- Holds a plastic bush that steadies the free end of a cable tube behind a robot's hollow motor.
- Datum: the motor axis, on the rear face of the encoder.
- Encoder: Ø90 outside, three M3 screws on Ø72 at 0°, 120° and 240°. These screws also hold the encoder.
- Encoder plug: body Ø9, pushed in square to this face at 180°, on the same Ø72 circle. It must come out with the part in place.
- Bush: clips into a Ø30 hole in 2 mm sheet.
- Side load about 10 N from the tube, which turns slowly.
- 600 a year, indoors.

A flat piece under the encoder's own screws needs no extra fixings, so this is one laser-cut blank in 2 mm DC01, zinc plated. The bush sets the thickness.

A full disc would cover the plug at 180°. I cut a three-armed star instead. The arms follow the screws at 0°, 120° and 240°, which leaves the plug in the open gap between two of them.

The middle is a Ø40 ring round the Ø30 hole, 5 mm of steel for the bush to clip to. The arms are 7.5 mm wide with round ends, enough to sit under a 5.5 mm screw head and leave 2 mm round each 3.4 mm hole. With 10 N on the tube, strength plays no part. The screw holes and the bush hole are cut in the same pass, so the bush lies on the encoder's axis to within the screws' clearance.

The part in build123d (millimetres):

```python
"""Tube guide 32. Behind the encoder; its bush keeps the free end of the cable tube off the rotor shaft."""

import math
from typing import NamedTuple
from build123d import *

X = Vector(1, 0, 0)
Z = Vector(0, 0, 1)
BEARING_GRIP = 0.01
CLEARANCE = {2.5: 2.9, 3: 3.4, 4: 4.5, 5: 5.5, 6: 6.6, 8: 9}
CAP_HEAD = {2.5: (4.5, 2), 3: (5.5, 2.5), 4: (7, 3), 5: (8.5, 4), 6: (10, 5), 8: (13, 6)}  # ISO 4762: head, key


class Drive(NamedTuple):
    """z runs along the axis toward the output, from the back of the circular spline."""

    size: int
    ratio: int
    watts: int
    height: float  # of the reducer
    ring_d: float  # output ring
    ring_w: float
    ring_pcd: float
    ring_screws: int
    screw: float  # in the output ring and the circular spline
    spline_d: float
    spline_pcd: float
    spline_screws: int
    cup_d: float  # flexspline
    adapter_d: float
    adapter_t: float
    adapter_pcd: float
    adapter_screw: float
    motor_d: float
    stator_d: float
    rotor_d: float
    stack: float
    bearing: tuple  # number, bore, outside, width
    seal_d: float
    o_ring: tuple  # bore, cord
    nose_d: float  # both ends of the rotor shaft
    bore: float
    tube: tuple  # outside, wall
    set_screw: float
    brake_l: float
    encoder_l: float
    tie_pcd: float  # screws of the brake and of the encoder
    tie: tuple  # thread and length of the brake's
    plug_d: float  # of the encoder
    holding: float  # N m of the brake
    wave_spring: tuple  # strip, newtons as fitted
    lead: float  # three phases and earth
    lengths: tuple  # of the screws of the circular spline, the motor and the encoder
    seat_angles: tuple  # of the screws from the casting, on either side of the grease port
    drain: tuple  # angle from the grease inlet to the outlet; bore and cord of its O-ring

    flange_t = property(lambda s: s.screw + (s.screw < 5))
    hub_d = property(lambda s: s.nose_d + 2 * s.set_screw + 2)
    port = property(lambda s: s.set_screw + 2)
    stator_end = property(lambda s: STATOR_Z - s.stack)
    rear_bearing = property(lambda s: s.stator_end - WINDING_ROOM)
    journal = property(lambda s: s.bearing[1] + BEARING_GRIP)
    driver_d = property(lambda s: s.bearing[1] - 0.2)  # where two flats drive the wave generator, and two more the brake
    across = property(lambda s: s.nose_d + 0.4)
    code_hub = property(lambda s: s.bearing[1] + 4)
    encoder_spigot = property(lambda s: s.tie_pcd - 8)
    tail_shoulder = property(lambda s: s.rear_bearing - s.bearing[3] - 0.5)
    boss_end = property(lambda s: BEARING_Z - s.bearing[3])
    spring_floor = property(lambda s: s.rear_bearing - s.bearing[3] - SPRING_ROOM)
    motor_end = property(lambda s: s.rear_bearing - END_WALL)
    brake_shoulder = property(lambda s: s.motor_end - 1.5)
    brake_end = property(lambda s: s.motor_end - s.brake_l)
    code_screw = property(lambda s: s.brake_end - 9)
    encoder_end = property(lambda s: s.brake_end - s.encoder_l)
    tube_end = property(lambda s: s.encoder_end - 4)
    tube_pilot = property(lambda s: s.tube[0] + 1)
    tube_pcd = property(lambda s: s.nose_d + 7)
    tube_flange = property(lambda s: s.nose_d + 14)
    tube_top = property(lambda s: s.height + TUBE_FLANGE_T)
    nose_end = property(lambda s: s.height - s.flange_t - 2)
    spline_w = property(lambda s: s.height - s.ring_w - 4)
    dowel = property(lambda s: s.set_screw)
    shoulder_d = property(lambda s: math.ceil(0.64 * s.bearing[1] + 0.36 * s.bearing[2] + 0.2))


SPRING_ROOM = 1.5
GUIDE_T = 2
TUBE_FLANGE_T = 3
BEARING_Z = -15
STATOR_Z = -30
WINDING_ROOM = 5
END_WALL = 12
BIG = Drive(32, 100, 400, 42, 140, 22, 128, 12, 5, 110, 100, 8, 82, 132, 14, 120, 5, 90, 80, 51, 40, ("6808", 40, 52, 7), 47, (88, 1.5), 36, 30, (28, 1.5), 4, 26, 18, 72, (4, 30), 8, 2.4, (0.4, 80), 5, (25, 16, 25), (30, 70, 110, 150), (90, 4, 1.5))
TIE_COUNT = 3


def at_angles(centre, out, pcd, angles):
    """Points on a bolt circle. Angles count from +x about Z, and from +z about X and Y."""
    first = X if abs(out.Z) > 0.5 else Z
    second = Vector(*map(abs, out)).cross(first)
    return [Vector(centre) + (first * math.cos(math.radians(a)) + second * math.sin(math.radians(a))) * (pcd / 2) for a in angles]


def circle(centre, out, pcd, count, phase=0.0, without=()):
    angles = [phase + 360 * k / count for k in range(count)]
    return at_angles(centre, out, pcd, [a for a in angles if round(a) not in without])


def encoder_screws(s, z):
    return circle((0, 0, z), Z, s.tie_pcd, TIE_COUNT)


def guide_blank(s):
    arm = min(CAP_HEAD[3][0] + 2, s.motor_d - s.tie_pcd)
    with BuildSketch() as sketch:
        Circle(s.tube[0] / 2 + 6)
        with PolarLocations(s.tie_pcd / 4, TIE_COUNT):
            SlotCenterToCenter(s.tie_pcd / 2, arm)
        Circle(s.tube[0] / 2 + 1, mode=Mode.SUBTRACT)
        with Locations(*encoder_screws(s, 0)):
            Circle(CLEARANCE[3] / 2, mode=Mode.SUBTRACT)
    return sketch.sketch


s = BIG

with BuildPart() as p:
    extrude(guide_blank(s), GUIDE_T)

result = p.part
```
